- Top of a light parcel box that hangs under a drone by its lid.
- Datum: the middle of the lid's top face; the box's door is toward +y.
- Walls: inside faces at x = ±123.5 and y = -169.5, bonded to the lid along their top edges as well as riveted. At the rear, two corner posts have their inner faces at y = 170, with the door between them.
- Fixing holes in the neighbours, 9.5 below the top: sides at y = ±159.5, front and rear at x = ±113.5.
- Door: one M4 screw at the middle of the rear edge, 9.5 below the top.
- Two rails lie across the lid, each 244 long, with a foot from y = ±59 to ±82. Each is pulled up at y = ±79, near its middle, by 58 N.
- Outdoors; every gram flies. 30 a year.

A thin sheet is weak if pulled up in its middle and strong at its edges, so the fixings send the load there. Each rail has six rivets. Four of them are at x = ±116, only 7.5 mm from the side walls, and two of those at y = 77, almost under the line of pull. The rail acts as the beam, and the sheet is loaded where a flange turns down beside it.

That lets the lid be 0.6 mm thick. It is 5052, laser-cut and bent on four sides, with flanges 16 mm deep that stiffen the edges and take the walls' rivets and adhesive. The bond carries the rails' pull into the side walls, since the nearest wall rivets are over 80 mm away.

The rear flange stands at y = 170, half a millimetre further out than the front one, since no wall panel lies between it and the posts. It has a 6 mm hole for a rivet nut, because 0.6 mm sheet can't hold a thread for the door's screw.

The flanges stop short of each other at the corners, so no corner needs welding. Powder coat finishes it.

CAD program (build123d, mm):

```python
"""Box lid. z is from the box's underside, so the lid's top face is at z = 208."""

from build123d import *

RIVET_HOLE = 3.3
BOX_W = 250
BOX_L = 342
BOX_H = 208
POST_T = 1
POST_RIVET = 11.5
PANEL_T = 0.5
TRAY_T = 0.6
TRAY_FLANGE = 16
BOX_RIVET_Z = 9.5
RAIL_RIVETS = [(s * x, y) for s in (1, -1) for x, y in ((36, 66.5), (116, 66.5), (116, 77))]  # the last under the line on which the hook lifts, and close to the box's walls
HANG = (Align.CENTER, Align.CENTER, Align.MAX)
SIDES = (1, -1)
CORNERS = ((1, 1), (-1, 1), (-1, -1), (1, -1))


def aim(point, way):
    """A place whose z points that way."""
    return Plane(origin=point, z_dir=way).location


def outline(points, plane=Plane.XZ):
    """A face from its corners; a corner with a third number is rounded to that radius."""
    with BuildSketch(plane) as sketch:
        with BuildLine():
            Polyline(*[p[:2] for p in points], close=True)
        make_face()
        for p in points:
            if len(p) > 2:
                fillet(sketch.vertices().sort_by_distance((*p[:2], 0))[0], p[2])
    return sketch.sketch


def fold(points, t, plane):
    """The section of a sheet whose one face runs through square corners; the metal lies to its left, and bends have an inner radius of t."""
    ways = [(Vector(b) - Vector(a)).normalized() for a, b in zip(points, points[1:])]
    left = [Vector(-w.Y, w.X) * t for w in ways]
    near, far = [points[0]], [tuple(Vector(points[0]) + left[0])[:2]]
    for k, p in enumerate(points[1:-1]):
        outside = ways[k].cross(ways[k + 1]).Z > 0
        near.append((*p, t * (1 + outside)))
        far.append((*tuple(Vector(p) + left[k] + left[k + 1])[:2], t * (2 - outside)))
    return outline([*near, points[-1], tuple(Vector(points[-1]) + left[-1])[:2], *far[::-1]], plane)


def at_y(y):
    return Plane.XZ.offset(-y)


def pierce(places, d, depth):
    """Holes that enter at each place against its z."""
    with BuildPart() as holes:
        with Locations(*places):
            Cylinder(d / 2, depth, align=HANG)
    return holes.part


TRAY_W, TRAY_L = BOX_W - 2 * (POST_T + PANEL_T), BOX_L - 2 * (POST_T + PANEL_T)
RIVET_LEVELS = (BOX_RIVET_Z, BOX_H - BOX_RIVET_Z)
SIDE_RIVETS = [aim((i * BOX_W / 2, j * (BOX_L / 2 - POST_RIVET), z), (i, 0, 0)) for i, j in CORNERS for z in RIVET_LEVELS]
FRONT_RIVETS, REAR_RIVETS = ([aim((i * (BOX_W / 2 - POST_RIVET), j * BOX_L / 2, z), (0, j, 0)) for i in SIDES for z in RIVET_LEVELS] for j in (-1, 1))
BOX_DOOR_SCREWS = [aim((0, BOX_L / 2, z), (0, 1, 0)) for z in RIVET_LEVELS]
LID_RIVETS = [aim((x, s * y, BOX_H - TRAY_T), (0, 0, -1)) for s in SIDES for x, y in RAIL_RIVETS]
RIVET_NUT_D = 6


def box_tray(z, up):
    """Floor or lid: four flanges; the rear one stands out to the posts, since the door lies between them."""
    half, front, rear, rim, bend = TRAY_W / 2, -TRAY_L / 2, TRAY_L / 2 + PANEL_T, z + up * TRAY_FLANGE, 2 * TRAY_T
    with BuildPart() as tray:
        extrude(fold([(-up * half, rim), (-up * half, z), (up * half, z), (up * half, rim)], TRAY_T, at_y(front + bend)), rear - front - 2 * bend, dir=(0, 1, 0))
        extrude(fold([(front, rim), (front, z), (rear, z), (rear, rim)][::up], TRAY_T, Plane.YZ), half - bend - 0.5, both=True)
        level = up < 0
        add(pierce((SIDE_RIVETS + FRONT_RIVETS + REAR_RIVETS)[level::2], RIVET_HOLE, 4), mode=Mode.SUBTRACT)
        add(pierce([BOX_DOOR_SCREWS[level]], RIVET_NUT_D, 4), mode=Mode.SUBTRACT)
    return tray.part


with BuildPart() as lid:
    add(box_tray(BOX_H, -1))
    add(pierce(LID_RIVETS, RIVET_HOLE, TRAY_T), mode=Mode.SUBTRACT)

result = lid.part
```
